Two AA cells in line hang under a robot's circuit board in this holder. Each is 13.7 to 14.5 mm across and 49.2 to 50.5 mm long. Children change them. Datum: holder centre on the board's underside, in mm.

- Board: a 4.2 hole at the centre; tail holes 52.5 toward the positive end and 53.1 toward the negative.
- Contacts: flat, 0.4 thick, 8 across, neck 3 wide, tail 1 wide, centred 7.95 below the board. Each is riveted by a 2.4 eyelet gripping 2.1 in all, with a 5 mm star outside. At the negative end the grip includes a 0.6 spring wire.
- Spring: 9.5 free, 1.5 N/mm; eyelet heads are 0.7 thick.

The robot's tail slides on the negative end, with up to 9 N; the cells mustn't touch the floor there. Room: 112 long, 8.8 either side. 40,000 a year.

Cells must snap in and stay in upside down, so the holder is moulded in PP, which flexes without cracking. Eight beads narrow the mouth to 12.7 mm, 1 mm less than the thinnest cell. Windows through the floor let the mould form them without slides.

The room is 14.7 mm wide. Its length leaves the spring 3.5 mm with the longest cells and 6.1 mm with the shortest, so it presses with 9 to 5 N. The positive seat stands 0.6 mm proud, the spring wire's thickness, so one eyelet length suits both ends. Recesses 0.8 mm deep hide the stars.

The negative end wall carries a rounded skid, 15.7 mm below the board. The cells hang on the beads, whose lips catch them 11.3 mm below the board. The thinnest hangs lowest, to 11.3 + 6.85 - √(6.85² - 6.35²) = 15.6 mm, so the skid touches first, by 0.1 mm; the robot stands tail down, which adds to that. A 4 mm peg in the board's hole takes knocks off the solder tails.

A reversed cell still makes contact, and the robot's other cells then charge it until it leaks or bursts. A plain floor wouldn't show children which way round the cells go, so a + and a -, 5 mm across, are sunk into it toward the ends of each cell's place. They are 0.3 mm deep where the floor is thinnest, and leave 0.5 mm there. The outer ones stand 40 mm from the holder's centre, because the free spring hides the floor from 53.3 - 0.4 - 9.5 = 43.4 mm outward.

The part in FreeCAD (millimetres):

```python
"""Battery holder, drawn open side up: z runs down from the board's underside, and y toward the positive end."""

import math
import FreeCAD as App
import Part
from FreeCAD import Vector

draft = 1
slim_draft = 0.6
shut_draft = 3
run_play = 0.15
holder_l, holder_w, holder_h = 110.4, 17, 13.9
holder_peg_d = 4
holder_peg_bore = 2.4
holder_peg_l = 1.4
holder_room = 14.7  # IEC LR6 (AA) cell, 13.7 to 14.5 across and 49.2 to 50.5 long
holder_floor, end_wall, end_corner, end_edge = 0.8, 1.9, 6, 0.8
side_h, relief_h, relief_l = 9, 8.4, 1.5
wing_h, wing_l, mid_wing_l, wing_slope = 12, 19.5, 22, 1.5
beads = [(s * y, length) for s in (1, -1) for y, length in ((6, 6), (42, 8))]  # middle and length, two pairs to a cell
bead_gap, bead_root, bead_crest = 12.7, 9.4, 11.3
trough_d, trough_h = 14.6, 1.8  # the floor thickens toward the walls, and so stiffens them
mark_l, mark_w, mark_depth = 5, 1, 0.3
pluses, minuses = (-6, 40), (-40, 6)  # one of each to a cell, where the free spring doesn't hide them
skid_r, skid_h = 2.5, 15.7  # on the negative end wall, at the rear
recess_d, recess_depth = 7.8, 0.8
lead_hole_d, lead_hole_span, lead_hole_z = 3, 10.8, 2.4
cell_d = 14.3
cell_z = holder_floor + cell_d / 2
contact_tail_w = 1
eyelet_d = 2.4
petal_d = 5
spring_wire = 0.6
holder_end = holder_l / 2 - end_wall
seats = {"plus": holder_end - spring_wire, "minus": holder_end}


def lean(height, angle=draft):
    return height * math.tan(math.radians(angle))


def both_sides(half):
    """An outline that is symmetric about its second axis, from its right half."""
    return half + [(-x, y) for x, y in reversed(half)]


def trapezoid(width, height, angle):
    """An outline that stands on its first axis and narrows upward by the angle on each side."""
    return both_sides([(width / 2, 0), (width / 2 - lean(height, angle), height)])


def prism_x(outline, length):
    """An outline in y and z, extruded along x about x = 0."""
    points = [Vector(-length / 2, y, z) for y, z in outline]
    return Part.Face(Part.makePolygon(points + points[:1])).extrude(Vector(length, 0, 0))


def prism_y(outline, length, middle=0):
    """An outline in x and z, extruded along y about its middle."""
    points = [Vector(x, middle - length / 2, z) for x, z in outline]
    return Part.Face(Part.makePolygon(points + points[:1])).extrude(Vector(0, length, 0))


def tapered(lower, upper, z, height):
    """A block between two outlines in x and y."""
    wires = []
    for outline, level in ((lower, z), (upper, z + height)):
        points = [Vector(x, y, level) for x, y in outline]
        wires.append(Part.makePolygon(points + points[:1]))
    return Part.makeLoft(wires, True, True)


ends = {"plus": 0, "minus": 180}


def room_side(z):
    return holder_room / 2 + lean(z - cell_z, slim_draft)


def room_end(z):
    return holder_end + 0.1 + lean(z - holder_floor, slim_draft)


def room_outline(z):
    return both_sides([(room_side(z), -room_end(z)), (room_side(z), room_end(z))])


def bead_windows():
    """The rooms under the eight beads that keep the cells in; they open through the floor."""
    wall, inner = room_side(bead_root) + 0.02, holder_room / 2 - 2.4
    right = prism_y([(inner, 0), (wall + lean(bead_root, slim_draft), 0), (wall, bead_root), (bead_gap / 2, bead_crest),
                     (inner + lean(bead_crest, shut_draft), bead_crest)], holder_l)
    left = right.mirror(Vector(0, 0, 0), Vector(1, 0, 0))
    windows = []
    for y, length in beads:
        outline = [(y + u, z) for u, z in trapezoid(length + 1.6, wing_h, shut_draft)]
        span = prism_x(outline, 2 * holder_w)
        windows += [right.common(span), left.common(span)]
    return windows


def end_wall_holes(seat):
    """The eyelet's hole and recess and the two lead holes of a wall at +y."""
    inward = Vector(0, -1, 0)
    middle = Vector(0, holder_l / 2, cell_z)
    holes = [Part.makeCylinder(recess_d / 2, recess_depth, middle, inward),
             Part.makeCylinder((eyelet_d + run_play) / 2, holder_l / 2 - seat, middle, inward)]
    for s in (1, -1):
        holes.append(Part.makeCylinder(lead_hole_d / 2, end_wall - 0.1, Vector(s * lead_hole_span / 2, holder_l / 2, lead_hole_z), inward))
    return holes


def skid():
    """A rounded tongue on the negative end wall; the robot's tail slides on it."""
    tongue = Part.makeCylinder(skid_r, holder_l / 2 - room_end(skid_h), Vector(0, -holder_l / 2, skid_h - skid_r), Vector(0, 1, 0))
    return tongue.makeFillet(end_edge, [e for e in tongue.Edges if isinstance(e.Curve, Part.Circle)])


def mark_outline(y, plus, grow=0):
    """A + or a - in the floor, grown by an offset."""
    a, b = mark_l / 2 + grow, mark_w / 2 + grow
    if plus:
        half = [(b, y - a), (b, y - b), (a, y - b), (a, y + b), (b, y + b), (b, y + a)]
    else:
        half = [(a, y - b), (a, y + b)]
    return both_sides(half)


contact_neck_w = 3

holder = prism_y(trapezoid(holder_w, holder_h, slim_draft), holder_l)
holder = holder.makeFillet(end_corner, [e for e in holder.Edges
                                        if e.CenterOfMass.z > holder_h - 0.01 and abs(e.CenterOfMass.x) > 1])
holder = holder.makeFillet(end_edge, [e for e in holder.Edges
                                      if abs(e.CenterOfMass.y) > holder_l / 2 - 0.01 and e.CenterOfMass.z > 0.1])

# The side walls stand straight up between the rounded ends
wing_to = holder_end - relief_l
holder = holder.fuse(prism_y(trapezoid(holder_w, wing_h, slim_draft), 2 * wing_to)).removeSplitter()
holder = holder.cut(tapered(room_outline(trough_h), room_outline(trough_h + holder_h), trough_h, holder_h))
holder = holder.cut(Part.makeCylinder(trough_d / 2, 2 * holder_end, Vector(0, -holder_end, holder_floor + trough_d / 2), Vector(0, 1, 0)))

# Three wings a side carry the beads
holder = holder.cut(prism_x(both_sides([(mid_wing_l / 2, wing_h), (mid_wing_l / 2 + wing_slope, side_h), (wing_to - wing_l - wing_slope, side_h), (wing_to - wing_l, wing_h),
                                        (wing_to - 0.5, wing_h), (wing_to, relief_h), (room_end(relief_h), relief_h), (room_end(holder_h), holder_h)]), 2 * holder_w))
holder = holder.removeSplitter()
wall = holder_room / 2 + 0.3
for y, length in beads:
    bead = prism_y([(wall, bead_root - 0.5), (wall, wing_h), (bead_gap / 2 + 0.4, wing_h), (bead_gap / 2, bead_crest + 0.2), (bead_gap / 2, bead_root)], length, y)
    holder = holder.fuse([bead, bead.mirror(Vector(0, 0, 0), Vector(1, 0, 0))]).removeSplitter()
holder = holder.cut(bead_windows())
holder = holder.fuse(skid()).removeSplitter()

peg = Part.makeCylinder(holder_peg_d / 2, holder_peg_l, Vector(0, 0, -holder_peg_l))
peg = peg.makeChamfer(0.2, [e for e in peg.Edges if e.CenterOfMass.z < -holder_peg_l + 0.01])
holder = holder.fuse(peg).removeSplitter()
holder = holder.cut(Part.makeCylinder(holder_peg_bore / 2, 2 * holder_peg_l, Vector(0, 0, -holder_peg_l)))

# A + and a - in the floor show which way round each cell goes
marks = []
for y in pluses + minuses:
    plus = y in pluses
    marks.append(tapered(mark_outline(y, plus), mark_outline(y, plus, lean(trough_h)), holder_floor - mark_depth, trough_h))
holder = holder.cut(marks)

# Each end has a raised seat for its contact, a flat for the contact's neck, and a slot for its tail
seat_h = (cell_d + petal_d) / 2
inset = lean(seat_h, slim_draft)
for end, seat in seats.items():
    back = holder_l / 2 - recess_depth
    pad = tapered(both_sides([(petal_d / 2, seat), (petal_d / 2, back)]),
                  both_sides([(petal_d / 2 - inset, seat + inset), (petal_d / 2 - inset, back - inset)]),
                  holder_floor, seat_h)
    neck_w, tail_w = contact_neck_w + 0.4, contact_tail_w + 1
    cuts = end_wall_holes(seat)
    cuts.append(Part.makeBox(neck_w, 1.5, trough_h, Vector(-neck_w / 2, seat - 1.5, holder_floor)))
    cuts.append(Part.makeBox(tail_w, 1.1, holder_floor, Vector(-tail_w / 2, seat - 1.1, 0)))
    origin, up = Vector(0, 0, 0), Vector(0, 0, 1)
    holder = holder.fuse(pad.rotated(origin, up, ends[end])).removeSplitter()
    for tool in cuts:
        holder = holder.cut(tool.rotated(origin, up, ends[end]))

result = holder.removeSplitter()
Part.show(result)
```
